- Main link of a palletizing robot, from shoulder to elbow. Datum: the shoulder axis, arm upright; x forward, y left, z up.
- Elbow axis at z = 1,280. Taper roller bearings start at y = +116 (75 × 115 × 25) and y = −116 (65 × 100 × 23), with shaft seals of 100 and 90 inside them. The hub between is 186 wide.
- Shoulder, left: a reducer's output, 284 across, ends at y = 172, with eighteen M16.
- Shoulder, right: a crank's bearing, 55 × 100 × 31, from y = −108 inward; its outer ring must float.
- Leans −42° to +85°. Two buffers, 75 × 60 × 40, centred at radius 226 and y = 162, meet a fixed stop with faces 38° and 56° below forward.
- Room: at the shoulder, y = +205 on the left, but +185 within 160 of the axis, where the reducer's case begins, and −114 on the right, where the crank begins (182 in radius); +165 and −200 near the elbow.
- Cables pass inside, with plugs to be reached by hand. Two cable clamps stand at x = −5, z = 360 and 940, each held by an M8 screw from behind.
- Behind: the crank's arm and its drive rod swing up toward this link. A third buffer, 36 across and 25 high on an M8 stud, sits at x = −80, z = 1,020 and meets the rod.
- Two holes for 8 mm pins, open to the left: one at x = −12, y = 140, z = 340 for calibration; one at x = 97, y = 192, z = 213.6, which lines up with a hole in the frame when the arm is upright.
- Loads in a stop: 13.5 kN m at the shoulder, 56 kN on the crank's bearing, about 60 kN at the elbow.
- Quantity: 600 a year.

This link is a closed box for most of its length, but both ends must open: the foot for cables, the top for the elbow's hub. Ductile iron, sand-cast on its side round one core, gives box, fork, flange and buffer lugs in one piece.

At mid-length the box is about 244 × 221 with 12 mm walls. Taken as a plain rectangle without the hand hole, it sees only some 20 MPa under 13.5 kN m. The openings decide, so the wall thickens to 24 at the foot and about 21 under the fork. I estimate about 200 MPa at their corners in a stop, still to be tested.

The fork is 194 wide, 4 mm clear of the hub on each side. A web 46 thick in the foot carries the crank's bearing, in a bore of 100.02 and 33 deep, so the ring can slide. A 110 mm hole in the back, at z = 617, lets a hand reach the plugs.

The bearing seats are bored from both sides, then ground in line.

CAD program (CadQuery, mm):

```python
"""Lower arm."""

import math
import cadquery as cq

LEFT = (0, 1, 0)
RIGHT = (0, -1, 0)
FRONT = (1, 0, 0)
BACK = (-1, 0, 0)


def ring(d, angles):
    return [(d / 2 * math.cos(math.radians(a)), d / 2 * math.sin(math.radians(a))) for a in angles]


def evenly(count, first=0):
    return [first + 360 * k / count for k in range(count)]


def at_y(point, y):
    return (point[0], y, point[1])


PITCH = {8: 1.25, 16: 2}
CLEAR = {8: 9}
STOCK, DRAFT, LEAD_IN = 3, 1.5, 1
SLIP = 0.05
RING_FIT = 0.02
TOOLING_D = 10  # holes by which a casting is screwed to the machine's table
LOWER_L = 1280
LEAN_RANGE = (-42, 85)
ARM_REDUCER_BODY, ARM_REDUCER_CARRIER = 320, 284
CARRIER_PILOT = 5
POST = [(0.81, (-21, -7, 7, 21)), (0.62, (8.5, -8.5))]
ARM_BOLTS = [at for a in evenly(3, 60) for share, angles in POST for at in ring(round(share * ARM_REDUCER_CARRIER), [a + b for b in angles])]  # 18 x M16, class 12.9 at 300 Nm, grip 35 kNm
# bearings and seals: bore, outside diameter, width
ELBOW_BEARING = (65, 100, 23)  # tapered roller bearing 32013
LEFT_BEARING = (75, 115, 25)  # tapered roller bearing 32015, of the elbow, on the left
CRANK_BEARING = (55, 100, 31)  # sealed spherical roller bearing BS2-2211-2RS
CRANK_SEAT_L = CRANK_BEARING[2] + 2
ELBOW_INNER_SEAL = (65, 90, 8)
LEFT_INNER_SEAL = (75, 100, 8)
BLOCK = (75, 60, 40)
BLOCK_R = 226
BLOCK_Y = 162
BLOCK_SCREWS = [(-22, 0), (22, 0)]
STUD_L = 10
OUTPUT_Y = 172
STOP_FACES, OVERTRAVEL = (-38, -56), 3  # one fixed stop meets both buffers, each so many degrees past the arm's range
ZERO_PIN = 8
ARM_PIN_AT = (226, 63)
LOWER_ROWS = [(40, -40, 115, 182, 125, 104, 52), (150, -38, 124, 197, 125, 104, 56), (265, -35, 130, 205, 125, 106, 60), (420, -33, 127, 203, 124, 122, 62),
              (620, -32, 113, 189, 122, 122, 62), (830, -32, 92, 166, 122, 122, 62), (990, -40, 72, 136, 135, 135, 78), (1130, -58, 52, 100, 156, 156, 104),
              (1250, -70, 42, 74, 158, 158, 118), (1370, -70, 40, 68, 158, 158, 120)]
LOWER_WALLS = (24, 24, 24, 15, 12, 12, 18, 24)  # row by row: the wall thickens toward the open foot and the fork
FORK_IN, FORK_OUT, FORK_Z, EAR_R = 97, 160, 1060, 76
ELBOW_LIP = 116
LOWER_HOLE_Z, LOWER_HOLE_D, LOWER_RIM = 617, 110, (-40, 138)
FOOT_ARCH = [(-58, 20), (75, 20), (75, 94, 28), (8, 94, 25), (-25, 66, 15), (-58, 62, 10)]  # in the front of the foot: y, z
FOOT_PLATE, FOOT_PLATE_Y = [(0, 0, 120), (120, 90, 45), (40, 235, 68), (-112, 150, -60)], (-108, -62)  # its waist clears the raised crank
BACK_BUFFER = (-80, 0, 1020)
LOWER_CLAMPS, LOWER_BOSS_X, LOWER_SCREW_X = [(50, 0, 360), (50, 0, 940)], -5, -42


def side(y):
    """The plane of a side view (x, z) at y."""
    return cq.Plane.named("XZ", (0, y, 0))


def belt(circles, plane):
    """The outline drawn anticlockwise round circles (u, v, radius); a negative radius is a hollow."""
    runs = []
    for (u0, v0, r0), (u1, v1, r1) in zip(circles, [*circles[1:], circles[0]]):
        out = math.atan2(v1 - v0, u1 - u0) - math.acos((r0 - r1) / math.hypot(u1 - u0, v1 - v0))
        normal = cq.Vector(math.cos(out), math.sin(out), 0)
        runs.append((cq.Vector(u0, v0, 0) + normal * r0, cq.Vector(u1, v1, 0) + normal * r1))
    edges = []
    for (a, b), (c, _) in zip(runs, [*runs[1:], runs[0]]):
        edges.append(cq.Edge.makeLine(a, b))
        if (c - b).Length > 1e-6:
            edges.append(cq.Edge.makeTangentArc(b, b - a, c))
    return cq.Wire.assembleEdges(edges).moved(cq.Location(plane))


def outline(corners, plane):
    """The closed wire through corners (u, v) or (u, v, radius)."""
    points = [cq.Vector(c[0], c[1], 0) for c in corners]
    radii = [c[2] if len(c) > 2 else 0 for c in corners]
    edges, bends = [], []
    for k, (p, r) in enumerate(zip(points, radii)):
        before, after = (points[k - 1] - p).normalized(), (points[(k + 1) % len(points)] - p).normalized()
        reach = r / math.tan(before.getAngle(after) / 2) if r else 0
        bends.append((p + before * reach, before * -1, p + after * reach))
    for k, (a, way, b) in enumerate(bends):
        if (b - a).Length > 1e-6:
            edges.append(cq.Edge.makeTangentArc(a, way, b))
        edges.append(cq.Edge.makeLine(b, bends[(k + 1) % len(bends)][0]))
    return cq.Wire.assembleEdges(edges).moved(cq.Location(plane))


def prism(wire, way, height):
    return cq.Workplane(obj=cq.Solid.extrudeLinear(wire, [], cq.Vector(way) * height))


def plate(circles, y, height, edge, taper=DRAFT):
    """A drafted plate that grows to the right from y, with its far edge rounded."""
    shrink = height * math.tan(math.radians(taper))
    far = [(u, v, r - shrink) for u, v, r in circles]
    body = cq.Solid.makeLoft([belt(circles, side(y)), belt(far, side(y - height))], True)
    return cq.Workplane(obj=body).faces("<Y").edges().fillet(edge)


def spun(corners, at, way):
    """A profile (radius, height) turned about the axis `way` through `at`."""
    solid = cq.Solid.revolve(outline(corners, side(0)), [], 360, cq.Vector(0, 0, 0), cq.Vector(0, 0, 1))
    return solid.moved(cq.Location(cq.Plane(origin=at, normal=way)))


def boss(top, way, d, height, edge=0, taper=3):
    """A cast boss, d across at its top."""
    foot = d / 2 + height * math.tan(math.radians(taper))
    return spun([(0, -height), (foot, -height), (d / 2, 0, edge), (0, 0)], top, way)


def seat(at, way, d, depth, fit=False):
    """The cutter of a seat that opens toward `way`, with a lead-in if it is a fit."""
    r, top = d / 2, depth + 0.5
    mouth = [(r, depth - LEAD_IN), (r + LEAD_IN + 0.5, top)] if fit else [(r, top)]
    return [spun([(0, 0), (r, 0), *mouth, (0, top)], at, way)]


def holes(points, way, d, depth, thread=0, pitch=0):
    """The cutters of holes whose mouths face `way`."""
    r, core = d / 2, (d - pitch) / 2
    wall = [(core, -depth), (core, -thread), (r, -thread)] if 0 < thread < depth else [(r, -depth)]
    return [spun([(0, -depth), *wall, (r, 0.5), (0, 0.5)], at, way) for at in points]


def tapped(points, way, size, length):
    """Tapped holes, drilled three pitches deeper than the thread."""
    pitch = PITCH[size]
    return holes(points, way, size, length + 3 * pitch, length, pitch)


def radial(angle, y, normal):
    """A side-view plane whose first axis points out from the shoulder at that angle."""
    return cq.Plane(origin=(0, y, 0), xDir=at_y(ring(2, [angle])[0], 0), normal=normal)


def stop_planes(span, y):
    """For each end of a link's range, a plane whose first axis lies in its buffer's face, and whose second points into the buffer."""
    return [radial(STOP_FACES[0] + span[1] + OVERTRAVEL, y, RIGHT), radial(STOP_FACES[1] + span[0] - OVERTRAVEL, y, LEFT)]


ARM_LUG_ZERO = stop_planes(LEAN_RANGE, BLOCK_Y + BLOCK[1] / 2)[0].toWorldCoords(ARM_PIN_AT)


def lower_section(z, back, shoulder, front, left, right, nose, wall=0):
    """Flat back and sides and a blunt nose, crowned at the parting for draft."""
    back, front, left, right, shoulder, nose = back + wall, front - wall, left - wall, right - wall, shoulder - 0.4 * wall, nose - 0.4 * wall
    front_r, back_r = (r - min(wall, *LOWER_WALLS) for r in (40, 24))
    return outline([(front + 2, 0, 150), (front, nose, front_r), (shoulder, left, front_r), (back, left, back_r), (back - 3, 0, 150),
                    (back, -right, back_r), (shoulder, -right, front_r), (front, -nose, front_r)], cq.Plane.named("XY", (0, 0, z)))


def buffer_lugs(span):
    """They stand over the drive flange, clear of the reducer's case."""
    corners = [(140, BLOCK[2]), (BLOCK_R + BLOCK[0] / 2, BLOCK[2], 3), (246, 92, 20), (90, 122)]
    case = cq.Solid.makeCylinder((ARM_REDUCER_BODY + 14) / 2, 40, cq.Vector(0, OUTPUT_Y + CARRIER_PILOT - 1, 0), cq.Vector(LEFT))
    return [prism(outline(corners, plane), LEFT, BLOCK[1]).faces(">Y").edges().fillet(2).cut(case)
            for plane in stop_planes(span, BLOCK_Y - BLOCK[1] / 2)]


def buffer_threads(span):
    """Threads for a link's two buffers, in the faces of their lugs."""
    return [tapped([plane.toWorldCoords((BLOCK_R + u, BLOCK[2] + v)) for u, v in BLOCK_SCREWS], plane.yDir * -1, 8, 17)
            for plane in stop_planes(span, BLOCK_Y)]


def lower_arm_casting():
    body = cq.Workplane(obj=cq.Solid.makeLoft([lower_section(*row) for row in LOWER_ROWS]))
    # the ears end round
    ear = cq.Workplane("XZ").moveTo(0, LOWER_L).circle(EAR_R).extrude(200, both=True)
    body = body.cut(cq.Workplane("XZ").moveTo(0, LOWER_L + 75).rect(300, 150).extrude(200, both=True).cut(ear))
    for s, d in ((1, 142), (-1, 130)):
        body = body.union(boss((0, s * (FORK_OUT + STOCK), LOWER_L), (0, s, 0), d, 50, 2))
    body = body.union(boss((0, OUTPUT_Y + CARRIER_PILOT, 0), LEFT, 330, 50, 6))  # drive flange
    body = body.union(plate([(0, 0, 160), (62, 255, 62)], 132, 28, 6, 3))
    body = body.union(plate(FOOT_PLATE, FOOT_PLATE_Y[1], FOOT_PLATE_Y[1] - FOOT_PLATE_Y[0], 8))
    for lug in buffer_lugs(LEAN_RANGE):
        body = body.union(lug)
    body = body.union(boss((-12, 140, 340), LEFT, 38, 40, 3))  # calibration pin's boss
    body = body.union(boss(BACK_BUFFER, BACK, 46, 44, 3, 10))
    body = body.union(boss((LOWER_RIM[0], 0, LOWER_HOLE_Z), BACK, LOWER_RIM[1], 12, 3, 25))  # rim of the hand hole
    for _, y, z in LOWER_CLAMPS:
        body = body.union(boss((LOWER_SCREW_X, y, z), BACK, 20, 12, 1, 15))
    return body


def lower_arm_cores():
    room = cq.Workplane(obj=cq.Solid.makeLoft(
        [lower_section(row[0] - 20 * (k == 0), *row[1:], wall) for k, (row, wall) in enumerate(zip(LOWER_ROWS, LOWER_WALLS))]))
    for s in (1, -1):  # solid metal under the ears
        room = room.cut(cq.Workplane("YZ").polyline([(s * 80, 1140), (s * 80, 1040), (s * 135, 960), (s * 170, 960), (s * 170, 1140)])
                        .close().extrude(250, both=True))
    room = room.cut(prism(belt([(u, v, r - 3) for u, v, r in FOOT_PLATE], side(FOOT_PLATE_Y[1] - 2)), RIGHT, 80))
    for _, y, z in LOWER_CLAMPS:
        room = room.cut(boss((LOWER_BOSS_X, y, z), FRONT, 30, 40))

    fork_h = LOWER_L + 150 - FORK_Z
    return [room,
            cq.Workplane("XY").box(270, 2 * FORK_IN, fork_h).edges("|X").fillet(55).translate((25, 0, FORK_Z + fork_h / 2)),
            cq.Workplane("XY").box(70, 152, 300).edges("|X").fillet(36).translate((-35, 20, 130)),  # cable opening at the back of the foot
            prism(outline(FOOT_ARCH, cq.Plane.named("YZ", (110, 0, 0))), FRONT, 110),
            cq.Workplane("YZ", origin=(-70, 0, LOWER_HOLE_Z)).circle(LOWER_HOLE_D / 2).extrude(70)]


def elbow_cuts(s, bearing, seal):
    way = (0, s, 0)
    return [seat((0, s * FORK_OUT, LOWER_L), way, bearing[1] + 36, STOCK),
            seat((0, s * ELBOW_LIP, LOWER_L), way, bearing[1] - RING_FIT, FORK_OUT - ELBOW_LIP, fit=True),
            seat((0, s * (FORK_IN - 1), LOWER_L), way, seal[1], ELBOW_LIP - FORK_IN + 1, fit=True)]


def output_cuts(s):
    """Pilot recess and threads for an arm reducer's carrier."""
    return [seat((0, s * OUTPUT_Y, 0), (0, s, 0), ARM_REDUCER_CARRIER + SLIP, CARRIER_PILOT, fit=True),
            tapped([at_y(at, s * OUTPUT_Y) for at in ARM_BOLTS], (0, s, 0), 16, 34)]


LOWER_ARM_CUTS = {
    "tooling": [holes([(60, s * 124, 450), (50, s * 123, 690), (40, s * 129, 930)], (0, s, 0), TOOLING_D, 20) for s in (1, -1)],
    "left": [*output_cuts(1), *elbow_cuts(1, LEFT_BEARING, LEFT_INNER_SEAL), holes([(-12, 140, 340)], LEFT, 8, 16),
             seat(ARM_LUG_ZERO - cq.Vector(LEFT) * 14, LEFT, ZERO_PIN, 14, fit=True)],
    "right": [*elbow_cuts(-1, ELBOW_BEARING, ELBOW_INNER_SEAL),
              seat((0, FOOT_PLATE_Y[0] + CRANK_SEAT_L, 0), RIGHT, CRANK_BEARING[1] + RING_FIT, CRANK_SEAT_L, fit=True),
              seat((0, FOOT_PLATE_Y[0] + CRANK_SEAT_L + 2, 0), RIGHT, 90, 2)],
    "jig": [*buffer_threads(LEAN_RANGE), tapped([BACK_BUFFER], BACK, 8, STUD_L + 3),
            holes([(LOWER_SCREW_X, y, z) for _, y, z in LOWER_CLAMPS], BACK, CLEAR[8], LOWER_BOSS_X - LOWER_SCREW_X + 1)]}

part = lower_arm_casting()
for core in lower_arm_cores():
    part = part.cut(core)
for features in LOWER_ARM_CUTS.values():
    for cutters in features:
        for cutter in cutters:
            part = part.cut(cutter, clean=False)

result = part
```
